This floor ties together the turning turret of a small indoor robot arm and holds its base servo, which twists it with up to 0.18 N·m; 50 are needed a year. From the middle of its top face (x forward, y left), the servo's shaft points down at (0, 6.5), its 22.2 × 11.8 mm case is centred at (0, 1.3) with its length along y, and its 2.5 mm ears lie on top, held by pointed 1.9 × 6.5 mm screws at y = 15.3 and −12.7; 3 mm plates stand in the floor at x = ±25.8 (feet 8.5 long at y = ±12.5) and at y = 4.9 (feet 10.5 long at x = 15, 8.5 at x = −15.5). Side plates with inner faces at y = ±22.5 have slots 1.9 mm high, 12.3 long at x = 15 on the left, 10.3 at x = 12 on the right and 13.8 at x = −14.5 on both, bars hook under the end edges at x = ±29.7, and a fixed deck lies 8 mm below the top.

The side plates' 1.9 mm slots call for a thin plate, so the floor is 1.6 mm PLA, 59 × 45 mm without its tabs. The bars at ±29.7 mm clear its ends by 0.2 mm.

That is too thin for the servo's screws. They reach 6.5 − 2.5 = 4 mm below the top, so a boss of 4.4 mm diameter hangs 2.8 mm under each. Together with the plate it gives 4.4 mm of material round a 1.5 mm pilot hole, and stays 3.6 mm above the deck. At stall each screw takes 0.18 / 0.028 = 6.4 N sideways.

The servo window is 22.8 × 12.4 mm, 0.3 mm clear all round. Slots for the standing plates are 3.3 mm wide. The two front side tabs differ in length and place, as their slots do, and all four side tabs have eased corners.

It is filament-printed with the flat top face on the bed and the bosses upward, so it needs no supports.

The model, in build123d:

```python
"""Turret floor. The origin is the middle of the plate's underside: the top face lies at z = 1.6, and the bosses hang below z = 0."""

from build123d import *

T = 3  # every plate and link but the turret floor
FIT = 0.15  # each side of a tab
SLOT = T + 2 * FIT  # slot for a tab
PLAY = 0.2  # between two plates that turn on each other
EDGE = 0.3  # chamfer on the mouths of holes and slots
PILOT_D = 2.1  # an M2.5 screw forms its thread in it
SERVO_PILOT_D = 1.5
SERVO_L, SERVO_W = 22.2, 11.8
SERVO_MID = (SERVO_W - SERVO_L) / 2  # middle of the case
EAR_PITCH = 28
WINDOW = (SERVO_L + 0.6, SERVO_W + 0.6)  # servo bay
FLOOR_T, TURRET_L, INNER_Y = 1.6, 59, 22.5
AXIS_Y = 6.5  # the base servo's shaft
CROSS_X = 25.8
CROSS_FOOT_Y = 12.5
CROSS_FOOT_W = 8.5
EAR_SCREWS = [(0, AXIS_Y + SERVO_MID + s * EAR_PITCH / 2) for s in (1, -1)]  # through the base servo's ears
EAR_BOSS_D, EAR_BOSS_H = 4.4, 2.8  # under the floor
FLOOR_TABS = {"left": (15, 12), "right": (12, 10), "rear": (-14.5, 13.5)}  # middle, length
UPRIGHT_TABS = [(15, 10.5), (-15.5, 8.5)]
WEB_W = 18.2
ARM_Y = -2.5  # middle of the arm that the turret carries
LEFT_ARM_Y = ARM_Y + WEB_W / 2 + T
UPRIGHT_Y = LEFT_ARM_Y - T - PLAY


def cut(*shapes):
    """Takes rectangles (x, y, length, width) out of the open sketch."""
    for x, y, length, width in shapes:
        with Locations((x, y)):
            Rectangle(length, width, mode=Mode.SUBTRACT)


def tab(x, y, length, width):
    """A tab with its corners eased, as a lead-in."""
    with Locations((x, y)):
        RectangleRounded(length, width, 0.5)


def plate(profile, thickness=T, entries=(0,)):
    """A flat print with chamfered holes and slots. Pilot holes are chamfered only on the faces that screws enter, at the heights in entries."""
    with BuildPart(mode=Mode.PRIVATE) as piece:
        extrude(profile, amount=thickness, dir=(0, 0, 1))
        mouths = [edge for face in piece.faces().filter_by(Plane.XY) for wire in face.inner_wires() for edge in wire.edges()]
        is_pilot = lambda edge: edge.is_closed and round(2 * edge.radius, 1) == PILOT_D
        chamfer([edge for edge in mouths if not is_pilot(edge) or round(edge.center().Z) in entries], EDGE)
    return piece.part


LOW = (Align.CENTER, Align.CENTER, Align.MIN)


def peg(x, y, z, d, height, mode=Mode.ADD):
    with Locations((x, y, z)):
        Cylinder(d / 2, height, align=LOW, mode=mode)


with BuildSketch() as profile:
    RectangleRounded(TURRET_L, 2 * INNER_Y, 1)
    for name, side in (("left", 1), ("right", -1), ("rear", 1), ("rear", -1)):
        x, length = FLOOR_TABS[name]
        tab(x, side * INNER_Y, length, 2 * T)
    cut((0, AXIS_Y + SERVO_MID, WINDOW[1], WINDOW[0]))
    cut(*[(a * CROSS_X, b * CROSS_FOOT_Y, SLOT, CROSS_FOOT_W + 2 * FIT) for a in (1, -1) for b in (1, -1)])
    cut(*[(x, UPRIGHT_Y - T / 2, length + 2 * FIT, SLOT) for x, length in UPRIGHT_TABS])
with BuildPart() as floor:
    add(plate(profile.sketch, FLOOR_T))
    for x, y in EAR_SCREWS:  # the base servo is screwed down here
        peg(x, y, -EAR_BOSS_H, EAR_BOSS_D, EAR_BOSS_H)
        with Locations((x, y, FLOOR_T)):
            CounterSinkHole(SERVO_PILOT_D / 2, SERVO_PILOT_D / 2 + EDGE, FLOOR_T + EAR_BOSS_H, counter_sink_angle=90)

result = floor.part
```
